The frame is the drone's middle shell. Datum: floor under the middle of the four rotors, nose toward -y, mm.

- Top shell meets it at z 36.5, belly cover at z 13.
- Front arms: 5.56 bores at (±27.2, -27.5), undersides z 34.2, carried from below, swing 121°.
- Rear arms: same bores at (±26.5, 47.2), undersides z 5.2, held from above, swing 109°.
- Leaf spring at each hinge, 21 x 5 x 0.4, whose nose drops into notches in the arm's root: the front ones are seated on the frame, the rear ones kept down by it.
- Battery: 32.6 wide, z 15.2 to 29.8, slides in from the tail to y -17. Its plug, 11 x 3.8, stands at y -20.2. Its catch, 15 wide, rises to z 31.1 and holds at y 65.
- Main board: 30 x 80, middle y 9, underside z 33.6, pressed from above, screws at (±12.4, -3) and (±12.4, 23).
- Four camera dampers: 2.6 necks at (±16.5, -53) and (±16.5, -42), through 1.2 of plate from z 33.3.
- Rear motor leads rise beside the battery; plugs 6.6 x 1.6.
- Screws 1.7, all from below: through the frame into the top shell at (±24.5, -47), (±15, 59.5) and the front hinges; through the belly cover into the frame at (±14.5, -27.2) and the rear hinges.
- Nose band: closes the nose from z 31.3 to 39.5.
- Camera cradle, hung on the dampers: its keeper plays 0.9 each way in a slot of the bay's front wall.

A bad landing puts 5 N on a foot 89 from its hinge. 50,000 a year.

So many neighbours at fixed heights call for one moulding, in ABS with 1.2 mm walls. A deck at z 30 splits it: boards and front hinges above, battery bay below.

The front hinges stand on the deck as 5.4 mm posts with 7.8 mm collars, which spread the landing moment of 5 x 89 = 445 N·mm. For the rear arms the frame reaches out as two lids with posts hanging down. These lids are what cost a slide on each side of the mould.

Guides leave the battery about 0.2 mm a side. A pocket round the plug takes the push of the battery, so the solder joints do not. The rear leads get walled ducts of 1.7 x 9.5 mm, enough for the plug on edge.

The dampers sit in turrets that rise from the deck, because their plate is higher than the deck. Ribs back the main board up where it is pressed from above.

The part in build123d (millimetres):

```python
"""Frame."""

import math
from functools import cache
from build123d import *

WALL = 1.2
DRAFT = 1.0
RIB_DRAFT, POST_DRAFT = 0.7, 1.4
GATE_ROOM = 0.4  # depth of the pocket for the stub of the nose band's gate
ROTOR_X, ROTOR_Y = 87, 76
ARMS = {
    "front": dict(way=-1, length=77, sweep=39, z=34.2, top=7.2, root_top=6.6, wide=6.2, narrow=5.4, fold=121),
    "rear": dict(way=1, length=67, sweep=25.5, z=5.2, top=6.6, root_top=6.2, wide=5.8, narrow=5.4, fold=109),
}
ROOT_STEP = 14
RING_R = 5
POST_D = 5.4
POST_TOP = 3
END_PLAY = 0.06
LEAF_L = 21
LEAF_W = 5
LEAF_T = 0.4
LEAF_SPAN = 19
LEAF_Z = -0.7
NOSE_R, NOSE_ANGLE, NOSE_FLANK, NOSE_FREE = 1.6, 35, 0.5, 4.2  # inside radius; the free tip's distance from the axis
NOSE_H = (2 * NOSE_R + LEAF_T) * (1 - math.cos(math.radians(NOSE_ANGLE))) + NOSE_FLANK * math.sin(math.radians(NOSE_ANGLE))
LEAF_BACK, LEAF_TOP, LEAF_SEAT_TOP = -NOSE_FREE - NOSE_H - LEAF_T, LEAF_Z + LEAF_W, 6.8
SMALL, LARGE = (1.4, 1.1, 1.6, 3.0), (1.7, 1.35, 1.9, 3.6)
BELLY_SEAM = 13
DECK_Z = 30
SEAM = 36.5
DECK_TOP = DECK_Z + WALL
TAIL = [(20.7, 62, 5), (14, 67, 12), (0, 68.5, 60)]
PLAN = [(0, -73.6, 60), (17.8, -70, 6), (30.3, -57.5, 4), (32.3, -38, 120), (33, -17.5, 3), (21.1, 4.5, 14), *TAIL]
HULL_FRONT = -33.5
HULL = [(0, HULL_FRONT, 0), (17, HULL_FRONT, 2.5), (20.7, -30, 3), *TAIL]  # battery bay and belly
EAR = [(12, 32.6, 0), (33.2, 41.2, 5), (33.2, 60, 4), (14, 65, 0)]  # housing of a rear hinge
BUTTON_Y = 10
SHELL_SCREWS = [(24.5, -47), (15, 59.5)]
BELLY_SCREW = (14.5, -27.2)
SHELL_BOSS_Z = 33
BAND = [(0, 31.8, 0), (10, 31.8, 1), (12.8, 33.2, 1), (16.6, 33.6, 0.6), (20, 31.3, 1.2), (28.7, 31.3, 0.6), (28.8, SEAM, 0), (28.7, 39.5, 0.6), (17, 39.35, 1.5), (13.6, 36.9, 1.2), (0, 36.9, 0)]
BAND_DEPTH = 2.7
BAND_PARTING = BAND_DEPTH - 0.5
LENS_Z, LENS_ALONG = 34.9, 9.6
CRADLE_TOP = 26.6
CRADLE_LID_T = 1.1
DAMPERS = [(16.5, -53), (16.5, -42)]
DAMPER_NECK = 2.6
DAMPER_GAP = 5.6
TURRET_D = 7
TURRET_Z = CRADLE_TOP + CRADLE_LID_T + DAMPER_GAP
KEEPER_PLAY = 0.9
CAMERA_LEAD_X = 10
PACK_FRONT = -17
PACK_HALF = 16.3
LATCH_W = 16
BARB_Y = 65
BARB_PLAY = 0.25
PACK_BOARD_Z = 19
SOCKET_W = 11
BOARD_T = 1.0
MAIN_Z = 33.6
MAIN_SCREWS = [(12.4, -3), (12.4, 23)]
LINK_SOCKET = (0, -26.4)
PLUG_Y = -20.2
PLUG_T = 3.8
ANTENNA_D = 2.4
NOSE_ANTENNA_Y = -64.5
GUIDE_X = PACK_HALF + 0.2
DUCT_X, DUCT_Y, DUCT_SKIN, DUCT_WAIST = (17.9, 19.6), (43.5, 53), 21, 22  # leads of a rear arm, walled off from the pack; their plugs pass


def both(half):
    """A whole outline from its right half, which starts and ends on the middle plane."""
    whole = half + [(-x, y, r) for x, y, r in half[-2:0:-1]]
    return [c for c in whole if c[0] or c[2]]


def pairs(places):
    return [(side * x, y) for x, y in places for side in (-1, 1)]


def outline(corners, inset=0):
    """A face through anticlockwise corners (x, y, radius), its sides moved in by inset: one size, or one for each side."""
    count = len(corners)
    moved = inset if isinstance(inset, (list, tuple)) else [inset] * count
    points = [Vector(x, y) for x, y, _ in corners]
    ways = [(points[(k + 1) % count] - points[k]).normalized() for k in range(count)]
    ends, edges = [], []
    for k, (point, (_, _, radius)) in enumerate(zip(points, corners)):
        a, b = ways[k - 1], ways[k]
        sine = a.cross(b).Z
        turn = math.atan2(sine, a.dot(b))
        point = point + (b * moved[k - 1] - a * moved[k]) / sine
        radius = radius and max(radius - math.copysign(1, turn) * min(moved[k - 1], moved[k]), 0.3)
        run = radius * abs(math.tan(turn / 2))
        ends.append((point - a * run, point + (b - a).normalized() * radius * (1 / math.cos(turn / 2) - 1), point + b * run))
    for (first, middle, last), after in zip(ends, ends[1:] + ends[:1]):
        if (first - last).length > 1e-6:
            edges.append(Edge.make_three_point_arc(first, middle, last))
        edges.append(Edge.make_line(last, after[0]))
    return Face(Wire(edges))


def oblong(x0, x1, y0, y1, radius=0):
    return [(x0, y0, radius), (x1, y0, radius), (x1, y1, radius), (x0, y1, radius)]


def tub(corners, *levels):
    """A drafted body: the outline at each (height, inset)."""
    return Solid.make_loft([outline(corners, inset).outer_wire().moved(Pos(0, 0, z)) for z, inset in levels], ruled=True)


def lean(height, angle=DRAFT):
    return abs(height) * math.tan(math.radians(angle))


def rib(x0, x1, y0, y1, root, tip):
    """A drafted block with these sizes at its tip."""
    return tub(oblong(*sorted((x0, x1)), *sorted((y0, y1))), (root, -lean(tip - root, RIB_DRAFT)), (tip, 0))


def boss(x, y, d, root, tip, draft=RIB_DRAFT):
    """A drafted post, or the core pin of a hole, with this diameter at its tip; short ones go without draft."""
    if abs(tip - root) <= 3:
        return bore(x, y, d, root, tip)
    return Solid.make_cone(d / 2 + lean(tip - root, draft), d / 2, abs(tip - root), Plane((x, y, root), z_dir=(0, 0, tip - root)))


def bore(x, y, d, z0, z1):
    return Solid.make_cylinder(d / 2, abs(z1 - z0), Plane((x, y, min(z0, z1))))


def block(x0, x1, y0, y1, z0, z1):
    return Solid.make_box(abs(x1 - x0), abs(y1 - y0), abs(z1 - z0), Plane((min(x0, x1), min(y0, y1), min(z0, z1))))


def mirrored(*solids):
    """The solids and their twins across the middle plane."""
    return [*solids, *(s.mirror(Plane.YZ) for s in solids)]


def fold_way(kind, side):
    """1 if this arm folds anticlockwise, seen from above."""
    return -ARMS[kind]["way"] * side


def arm_place(kind, side):
    arm = ARMS[kind]
    angle = 90 - side * (90 - arm["way"] * arm["sweep"])
    return Pos(side * ROTOR_X, arm["way"] * ROTOR_Y, arm["z"]) * Rot(0, 0, angle) * Pos(-arm["length"], 0, 0)


def hinge_place(kind, side):
    """On the hinge, with x half way through the arm's swing."""
    return arm_place(kind, side) * Rot(0, 0, fold_way(kind, side) * ARMS[kind]["fold"] / 2)


def hinge_xy(kind):
    return tuple(arm_place(kind, 1).position)[:2]


def swing_room(kind, root, tip):
    """What the right arm sweeps between its stops, cut into a wall from the height root to the height tip."""
    arm = ARMS[kind]
    edge = [(0, RING_R + 0.3), (1.5, RING_R + 0.2), (ROOT_STEP, arm["wide"] + 0.03), (36, arm["wide"] - 0.2)]
    turned = [Vector(u, v).rotate(Axis.Z, arm["fold"] / 2) for u, v in edge]
    corners = [(p.X, -p.Y, 0) for p in turned] + [(45, 0, 0)] + [(p.X, p.Y, 0) for p in turned[::-1]]
    return tub(corners, (root - arm["z"], -lean(tip - root)), (tip - arm["z"], 0)).moved(hinge_place(kind, 1))


def hinge_foot(kind, floor):
    """The lower post of the right hinge with its thrust collar, the two seats of the leaf spring, and the guards that carry the leads over it."""
    low, back, face = floor - 0.3 - ARMS[kind]["z"], LEAF_BACK, LEAF_BACK + LEAF_T
    end, span, wired = LEAF_L / 2 + 0.18, LEAF_SPAN / 2, fold_way(kind, 1)
    parts = [boss(0, 0, 7.8, low, -END_PLAY), bore(0, 0, POST_D, -0.2, POST_TOP)]
    for way in (-1, 1):
        seat = [(back - 1.5, span, 0), (back - 0.08, span, 0), (back - 0.08, end, 0), (back + 2, end, 0), (back + 2, end + 1.1, 0), (back - 2.2, end + 1.1, 0), (back - 2.2, end, 0), (back - 1.5, end, 0)]
        parts.append(tub([(x, way * y, r) for x, y, r in seat][::way], (low, -lean(LEAF_SEAT_TOP - low, 0.6)), (LEAF_SEAT_TOP, 0)))
        parts.append(rib(back - 1, back + 1, way * (span - 0.8), way * (end + 0.5), low, LEAF_Z))
    parts.append(rib(face + 0.15, face + 1.25, -wired * (span - 2.2), -wired * (span - 1), low, LEAF_Z + 3))
    parts += [rib(x, x + 1.1, wired * 5.6, wired * y, low, LEAF_TOP + 0.6) for x, y in ((face + 0.15, span - 0.2), (back - 1.9, span + 0.5))]
    return [p.moved(hinge_place(kind, 1)) for p in parts]


def hinge_bore(kind, under):
    """The way of the pivot screw up the right post."""
    x, y = hinge_xy(kind)
    z = ARMS[kind]["z"] + POST_TOP
    return [boss(x, y, LARGE[3], under - 1, z - WALL), bore(x, y, LARGE[2], z - 2, z + 0.01)]


def hinge_head(kind, roof):
    """The upper post of the right hinge with its three thrust ribs, and the finger that keeps the leaf spring down."""
    arm = ARMS[kind]
    high, back = roof - arm["z"], LEAF_BACK + LEAF_T / 2
    parts = [boss(0, 0, POST_D - 0.15, high, POST_TOP, POST_DRAFT)]
    parts += [rib(2, 4.3, -0.5, 0.5, high, arm["root_top"] + END_PLAY).rotate(Axis.Z, a) for a in (60, 180, 300)]
    parts.append(rib(back - 1.2, back + 1, -fold_way(kind, 1) * 5.4, -fold_way(kind, 1) * 6.5, high, LEAF_TOP + 0.15))
    return [p.moved(hinge_place(kind, 1)) for p in parts]


def sides(wall, nose, eye, flank):
    """Insets for the sides of PLAN: across the nose, under the head lights, and the rest."""
    half = [nose, eye] + [flank] * (len(PLAN) - 3)
    return [wall + v for v in half + half[::-1]]


@cache
def deck_body(wall=0.0):
    """The tray between deck and seam, bevelled under the nose."""
    chin = [] if wall else [(DECK_Z, sides(0, 1.3, 1.2, 0.2))]
    return tub(both(PLAN), *chin, (DECK_Z + (wall or 1.4), sides(wall, 0.2, 0.2, 0.15)), (SEAM, sides(wall, 0, 0, 0)))


def bay_body(wall=0.0):
    return tub(both(HULL), (BELLY_SEAM, 0.6 + wall), (DECK_Z, 0.42 + 1.3 * wall))


def from_front(corners, inset=0):
    """An outline in x and z, drawn through the nose with draft."""
    return tub(corners, (55, inset), (78, inset + lean(23, RIB_DRAFT))).moved(Plane.XZ.location)


def eye_place(side):
    """On the back of the band behind a head light: x along it, z into the body."""
    a, b = Vector(PLAN[1][:2]), Vector(PLAN[2][:2])
    along = (b - a).normalized()
    inward = Vector(-along.Y, along.X)
    at = a + along * LENS_ALONG + inward * BAND_DEPTH
    return Plane((side * at.X, at.Y, LENS_Z), x_dir=(along.X, side * along.Y, 0), z_dir=(side * inward.X, inward.Y, 0)).location


def band_gate_xy():
    """On the band's parting, under the right head light."""
    return tuple((eye_place(1) * Pos(0, 0, BAND_PARTING - BAND_DEPTH)).position)[:2]


def deck_notches():
    """Openings in the frame's upper rim."""
    return [*mirrored(swing_room("front", SEAM + 1, ARMS["front"]["z"] - 0.3)), from_front(both(BAND), -0.05)]


def bay_notches():
    """Openings in the frame's lower rim: the bevelled mouth of the battery bay, the way of the camera's leads, and the slot of the cradle's keeper."""
    mouth, slot = PACK_HALF + 0.25, WALL / 2 + KEEPER_PLAY
    bevel = block(-mouth, mouth, 60, 72, DECK_Z, DECK_Z + 0.6) - tub(both(PLAN), (DECK_Z, 1.2), (DECK_Z + 0.6, 0.1))
    return [rib(-mouth, mouth, 58, 72, BELLY_SEAM - 1, DECK_Z), bevel, rib(CAMERA_LEAD_X - 2, CAMERA_LEAD_X + 2, HULL_FRONT - 1, HULL_FRONT + 2.5, BELLY_SEAM - 1, BELLY_SEAM + 3.5), rib(-slot, slot, HULL_FRONT - 1, HULL_FRONT + 2.5, BELLY_SEAM - 1, CRADLE_TOP + KEEPER_PLAY)]


def duct_walls():
    """Round the right lead duct: a partition with a ramp toward the tail, and a low pad on the flank."""
    (y0, y1), draft = DUCT_Y, lean(DECK_Z - BELLY_SEAM, 0.55)
    partition = [(GUIDE_X, y0 - WALL, 0.5), (19.6, y0 - WALL, 0), (19.6, y1 + 1.4, 0), (GUIDE_X + 0.8, y1 + 1.4, 0.5), (GUIDE_X, y1 - 0.2, 2)]
    pad = [(19.6, y0 - 4, 0), (DUCT_SKIN, y0 - 0.5, 0), (DUCT_SKIN, y1 + 0.5, 0), (19.6, y1 + 4, 0)]
    return [tub(partition, (BELLY_SEAM, draft), (DECK_Z + 0.3, 0)), tub(pad, (BELLY_SEAM + 0.5, 0), (SEAM, 0))]


def duct_way(mouth):
    """The half of the right duct between its waist and this height."""
    return tub(oblong(*DUCT_X, *DUCT_Y, 0.7), (mouth, -lean(mouth - DUCT_WAIST, 0.52)), (DUCT_WAIST, 0))


def plug_seat():
    """The room of the battery plug in its pocket, and the slit that its blades come down."""
    half, deep = SOCKET_W / 2 + 0.03, PLUG_T / 2 + 0.03
    return [rib(-half, half, PLUG_Y - deep, PLUG_Y + deep, DECK_TOP, SOCKET_Z), rib(-3.5, 3.5, PLUG_Y, PACK_FRONT + 5.6, DECK_TOP, SOCKET_Z)]


def turret_room(x, y):
    return boss(x, y, TURRET_D, DECK_Z, TURRET_Z)


def frame_counterbores():
    return [*mirrored(hinge_bore("front", DECK_Z)[0]), *(boss(x, y, LARGE[3], DECK_Z - 1, SHELL_BOSS_Z - WALL) for x, y in pairs(SHELL_SCREWS))]


@cache
def make_frame():
    """The middle shell: a deck with the boards and front hinges above it, and the battery bay below."""
    low = DECK_TOP - 0.3
    with BuildPart() as frame:
        add(deck_body())
        add(deck_body(WALL), mode=Mode.SUBTRACT)
        add(deck_notches(), mode=Mode.SUBTRACT)
        add(bay_body() - bay_body(WALL))
        ear = tub(EAR, (BELLY_SEAM, 0.6), (BELLY_SEAM + 3, 0.7)).split(Plane((33, 0, BELLY_SEAM + 1.4), z_dir=(lean(1, 2), 0, 1)), Keep.BOTTOM)
        add(mirrored(ear - bay_body(WALL / 2)))  # lids of the rear hinges
        add(bay_notches(), mode=Mode.SUBTRACT)
        add(mirrored(*hinge_foot("front", DECK_TOP), *hinge_head("rear", BELLY_SEAM + 0.5)))
        add([boss(x, y, 5.6, low, SHELL_BOSS_Z) for x, y in pairs(SHELL_SCREWS)])
        add([boss(x, y, 3.4, low, MAIN_Z) for x, y in pairs(MAIN_SCREWS)])
        add([rib(-5, 5, y - WALL / 2, y + WALL / 2, low, MAIN_Z) for y in (BUTTON_Y, 46)] + mirrored(rib(9, 12, -25.6, -25.6 + WALL, low, MAIN_Z)))  # back the board under button and sockets
        add([boss(x, y, 3.8, DECK_Z + 0.3, BELLY_SEAM) for x, y in pairs([BELLY_SCREW])])
        add(mirrored(rib(GUIDE_X + 0.05, GUIDE_X + 0.05 + WALL, PACK_FRONT, DUCT_Y[0] - 0.5, DECK_Z + 0.3, DECK_Z - 3), *duct_walls()))  # guide the battery from its mouth on
        pocket, ahead = SOCKET_W / 2 + WALL, PLUG_Y - PLUG_T / 2 - WALL
        add(rib(-pocket, pocket, ahead, PACK_FRONT - 0.2, DECK_Z + 0.3, SOCKET_Z))  # takes the push and pull on the battery plug, and stops the pack
        add(mirrored(rib(pocket - 0.15 - WALL, pocket - 0.15, HULL_FRONT + 1.2, ahead + 0.5, DECK_Z + 0.3, SOCKET_Z + 2)))  # tie it to the bay's wall
        add([boss(x, y, TURRET_D + 2.2, low, TURRET_Z + WALL) for x, y in pairs(DAMPERS)])
        add(mirrored(*(rib(19.35 - WALL, 19.35, y - 2, y + 2, low, SEAM + 1.5) for y in (14, 32))))  # tabs that line up the top shell
        add(mirrored(*(rib(18.6, 20, y - WALL / 2, y + WALL / 2, low, SEAM - 0.5) for y in (14, 32))))
        add(mirrored(rib(11.4, 11.4 + WALL, -69.2, -67.2, low, DECK_TOP + 2.4)))  # hold the nose band forward
        add([rib(-8, 8, NOSE_ANTENNA_Y + s * (ANTENNA_D / 2 + 0.05), NOSE_ANTENNA_Y + s * (ANTENNA_D / 2 + 0.05 + WALL), low, DECK_TOP + 1.6) for s in (-1, 1)])
        add(frame_counterbores(), mode=Mode.SUBTRACT)
        add(bore(*band_gate_xy(), 2, DECK_TOP - GATE_ROOM, SEAM), mode=Mode.SUBTRACT)  # takes the stub of the nose band's gate
        add([*plug_seat(), *(turret_room(x, y) for x, y in pairs(DAMPERS))], mode=Mode.SUBTRACT)
        add(mirrored(duct_way(BELLY_SEAM), duct_way(SEAM + 1)), mode=Mode.SUBTRACT)
        add(mirrored(hinge_bore("front", DECK_Z)[1]), mode=Mode.SUBTRACT)
        post = ARMS["rear"]["z"] + POST_TOP
        holes = [(SHELL_SCREWS, LARGE[2], DECK_Z, SEAM), (MAIN_SCREWS, SMALL[1], DECK_Z, SEAM), (DAMPERS, DAMPER_NECK, TURRET_Z, TURRET_Z + WALL), ([BELLY_SCREW], LARGE[1], BELLY_SEAM, BELLY_SEAM + 5.6), ([hinge_xy("rear")], LARGE[1], post, post + 5.4)]
        add([bore(x, y, d, z0, z1) for places, d, z0, z1 in holes for x, y in pairs(places)], mode=Mode.SUBTRACT)
        add([Solid.make_cone(DAMPER_NECK / 2 + 0.25, DAMPER_NECK / 2, 0.25, Plane((x, y, TURRET_Z))) for x, y in pairs(DAMPERS)], mode=Mode.SUBTRACT)
        add([boss(x, y, 1.8, DECK_TOP + 0.1, BELLY_SEAM + 8) for x, y in pairs([BELLY_SCREW])], mode=Mode.SUBTRACT)
        with BuildSketch(Plane.XY.offset(DECK_Z)):
            with Locations((0, LINK_SOCKET[1] - 0.9)):
                RectangleRounded(10.4, 7.2, 1)  # link plug and antenna lead
            with Locations((0, BARB_Y + BARB_PLAY - 2)):
                Rectangle(LATCH_W, 4)  # catch of the battery
        extrude(amount=WALL, mode=Mode.SUBTRACT)
    return frame.part


SOCKET_Z = PACK_BOARD_Z + BOARD_T

result = make_frame()
```
